A nylon roller grows in length when warm and damp, and carries its rear bearing along. This part supports that bearing's inner ring on the fixed axle, lets it slide, and takes the axle nuts' clamping force past it.

Datum: the inner face of the rear side plate. Lengths run toward the roller's middle.

- Axle: 12 mm. The part must slip over it.
- Bearing inner ring: 15 mm bore, 21.4 mm outside, from length 9 to 20. It must slide 1.5 mm each way and carries 1 kN, 1.5 kN in overload.
- Inner sleeve: C45, with a 12.5 mm bore and a socket 16 mm across, its mouth at 21.5 and its floor at 26.5. The force passes into that floor.
- Clamping force: 12.5 kN.
- The seals round the inner ring must not be touched.
- Damp, muddy surroundings.
- Three per tool, 3,000 a year.

The clamping force has to go through the bearing's bore, in the thin ring of metal between a 12 mm axle and a 15 mm hole. That settles most of the part.

The pilot is 14.96 mm outside with a 12.2 mm bore. Edges at the tip are broken by only 0.15 mm, which leaves 46 mm² of face and a pressure of 270 MPa. Bending from the bearing load adds to that, so the steel is 42CrMo4.

The head is 7.5 mm long and 20 mm across, so it can touch the inner ring but not the seal. It ends 1.5 mm short of the ring. The pilot runs 19 mm on to the socket's floor, which gives the ring its travel the other way.

It is turned from 20 mm bar. The zinc is kept to 8 µm, which adds 0.016 mm to the pilot's diameter and leaves about 0.02 mm for a greased sliding fit.

The model, in CadQuery:

```python
"""Floating spacer. Z = 0 is the head's face toward the bearing; the side plate's inner face is at Z = 7.5, and the pilot runs down to Z = -19."""

import cadquery as cq

HEEL_Y = 70
PLATE_T = 6
INSIDE_Y = HEEL_Y - PLATE_T  # the jig welds the sides 0.5 wider and the axle nuts draw them in; drawn as tightened
ROLLER_W = 122
DISH_DEPTH = 6
BEARING_BORE = 15
BEARING_W = 11
BEARING_OUT = ROLLER_W / 2 - DISH_DEPTH
FLOAT = 1.5  # of the rear bearing, each way; warm and damp, the nylon moves it 0.8 outward
SPACER_D = 20
SOCKET_DEPTH = 5
OUTER_SPACER_L = INSIDE_Y - BEARING_OUT
PILOT_D = BEARING_BORE - 0.04
PILOT_BORE = 12.2
PILOT_CHAMFER = 0.7
FLOATING_SPACER_L = OUTER_SPACER_L - FLOAT
SLIDE_L, SLIDE_CHAMFER = BEARING_W + 2 * FLOAT + SOCKET_DEPTH, 0.15


def piloted_spacer(head_l, pilot_l, tip_chamfer, bore_chamfer):
    return (
        cq.Workplane("XY")
        .circle(SPACER_D / 2)
        .extrude(head_l)
        .faces("<Z")
        .workplane()
        .circle(PILOT_D / 2)
        .extrude(pilot_l)
        .faces("<Z")
        .edges()
        .chamfer(tip_chamfer)
        .faces(">Z")
        .edges()
        .chamfer(PILOT_CHAMFER)
        .faces(">Z")
        .workplane()
        .hole(PILOT_BORE)
        .edges(cq.selectors.RadiusNthSelector(0))
        .chamfer(bore_chamfer)
    )


FLOATING_SPACER = (FLOATING_SPACER_L, SLIDE_L, SLIDE_CHAMFER, SLIDE_CHAMFER)

result = piloted_spacer(*FLOATING_SPACER)
```
